- Holds the steering gear of a small boat, above the waterline, and steadies the top of the rudder tube.
- Datum: the rudder axis. The transom's inner face is 142 mm aft and a bulkhead 327 mm ahead, both plastic.
- The rudder tube's end is 36 mm across.
- The servo's body, 90 x 64 mm, hangs through the shelf, centred 200 mm ahead. Its flange has four M5 holes at 108 x 56 mm. Its axis is 180 mm ahead. The steering link runs 38 mm above the shelf's top.
- Two stop posts with M8 bolts stand 43 mm ahead and aft, 25 mm to port.
- An encoder bracket has two M5 holes 22 mm apart, 90 mm to starboard.
- Loads: 30 N m peak at the servo, giving up to 520 N in the steering link with the rudder hard over; 270 N sideways from the tube.
- Damp and salty. 10 a year.

The main loads run parallel to the shelf and close to it, so a flat plate suits them. Servo, rudder tube and stops share this one piece, so the link's 520 N is closed within it and the 180 mm between the axes stays true.

It is routed from 10 mm ASA, which bonds to the transom, bulkhead and tube. It spans the full 469 mm between them but is only 240 mm wide, since nothing is mounted further out.

The servo's window has 1 mm of play all round and leaves 87 mm of plate on each side. The tube's hole is 36.3 mm wide, to leave room for adhesive.

The M5 holes are tapped straight into the plate. The 30 N m peak and the link's pull together put about 220 N on the worst servo screw, or 220 / (5 x 10) = 4.4 MPa on the plastic. The link pulls 43 mm above the middle of the plate, so it also tips the servo with 520 x 43 = 22 400 N mm. That draws about 100 N on each of two screws and bends the plate beside the window to at most 22 400 / (2 x 87 x 10² / 6) = 7.7 MPa, against some 40 MPa that ASA can take. The stop posts take harder knocks, so they get 8.5 mm through holes for bolts and nuts.

The part in CadQuery (millimetres):

```python
"""Steering shelf. x runs forward from the transom's outer face, y to port, z up from the shelf's underside; the rudder axis is at x = 150, y = 0."""

import math
import cadquery as cq

SIDES = (-1, 1)  # starboard, port


def grid(x, y, dx, dy):
    return [(x + a * dx / 2, y + b * dy / 2) for a in SIDES for b in SIDES]


PLANK_T = 10
PANEL_T = 6
TRANSOM_T = 8
BULKHEAD_X = {"aft": 480, "middle": 1280, "frame": 1794, "fore": 2100, "bow": 2920}
STOCK_X = 150
RUDDER_STOP = 38
SHELF_W = 240
TUBE_END = 36
LEVER_W = 18
SERVO_X, SERVO = 330, (90, 64, 80)
SERVO_SCREWS = grid(SERVO_X + 20, 0, 108, 56)
BUFFER_D, BUFFER_R = 20, 50  # a rubber sleeve on a post
STOP_BORE = 8.5
BUFFER_ANGLE = math.radians(RUDDER_STOP) + math.asin((BUFFER_D + LEVER_W) / 2 / BUFFER_R)
BUFFERS = [(STOCK_X + s * BUFFER_R * math.sin(BUFFER_ANGLE), BUFFER_R * math.cos(BUFFER_ANGLE)) for s in SIDES]
SENSOR_HOLES = [(-90, s * 11) for s in SIDES]
SENSOR_SCREWS = [(STOCK_X - y, x) for x, y in SENSOR_HOLES]

servo_opening = (
    cq.Workplane("XY", origin=(SERVO_X + 20, 0, 0))
    .rect(SERVO[0] + 2, SERVO[1] + 2)
    .extrude(PLANK_T)
    .edges("|Z")
    .fillet(5)
)

result = (
    cq.Workplane("XY", origin=(TRANSOM_T, 0, 0))
    .box(BULKHEAD_X["aft"] - PANEL_T / 2 - TRANSOM_T, SHELF_W, PLANK_T, centered=(False, True, False))
    .cut(servo_opening)
    .faces(">Z")
    .workplane(origin=(0, 0, 0))
    .pushPoints([(STOCK_X, 0)])
    .hole(TUBE_END + 0.3)
    .pushPoints(SERVO_SCREWS + SENSOR_SCREWS)
    .hole(5)
    .pushPoints(BUFFERS)
    .hole(STOP_BORE)
)
```
